- Shows the time left on a clockwork timer, on the front of a laboratory instrument.
- Centre: the timer's 6 mm shaft, which turns 300 degrees for 5 minutes. Zero points right, and the knob is wound clockwise.
- The knob's foot is 30 mm across and turns 2 mm in front of the instrument's panel.
- A rubber lip seal about 10 mm across turns with the shaft and presses on this piece's face, so no spill may pass behind it.
- Timer screws sit 31 mm left and right of the centre, with heads 5.6 mm across. They must come out while this piece stays on.
- Wiped often, splashed with water and hexane. 200 a year.

The scale has to survive wiping and solvent, so the marks are cut into metal and not printed on it. A laser engraves them 0.3 mm deep in 1 mm aluminium and then cuts out the plate. Dark paint is rolled over the face alone, so the sunk marks stay bright.

At 60 degrees a minute there is room for a mark every 5 seconds, or every 5 degrees: 61 marks, each 0.4 mm wide. They start at a radius of 16 mm, just outside the knob's foot, and are 5 mm long, or 9 mm at full minutes.

The plate is 54 mm across. The screw heads begin 28.2 mm from the centre, which leaves 1.2 mm beside its edge. Its 1 mm thickness keeps the knob 1 mm clear. The hole is 7 mm, well inside the lip's track. Glue over the whole back closes the path behind the plate.

CAD program (FreeCAD, mm):

```python
"""Dial plate. The ticks are kept free of paint, and show as bright metal on the dark face."""

import FreeCAD as App
import Part
from FreeCAD import Vector

SHEET = 1
DIAL_D = 54
DIAL_HOLE = 7
DIAL_SWEEP, MINUTES, TICKS_A_MINUTE = 300, 5, 12  # what the dials set, and over what range
TICK_W, TICK_DEPTH, TICK_R, TICK_SHORT, TICK_LONG = 0.4, 0.3, 16, 5, 9


def ticks():
    """Angle and length of each mark; the knob is wound clockwise from zero, a long mark for each minute."""
    count = MINUTES * TICKS_A_MINUTE
    return [(-DIAL_SWEEP * k / count, TICK_SHORT if k % TICKS_A_MINUTE else TICK_LONG) for k in range(count + 1)]


dial = Part.makeCylinder(DIAL_D / 2, SHEET).cut(Part.makeCylinder(DIAL_HOLE / 2, SHEET))

marks = []
for angle, length in ticks():
    mark = Part.makeBox(length, TICK_W, TICK_DEPTH, Vector(TICK_R, -TICK_W / 2, SHEET - TICK_DEPTH))
    mark.rotate(Vector(0, 0, 0), Vector(0, 0, 1), angle)
    marks.append(mark)
dial = dial.cut(Part.makeCompound(marks))

result = dial
Part.show(result)
```
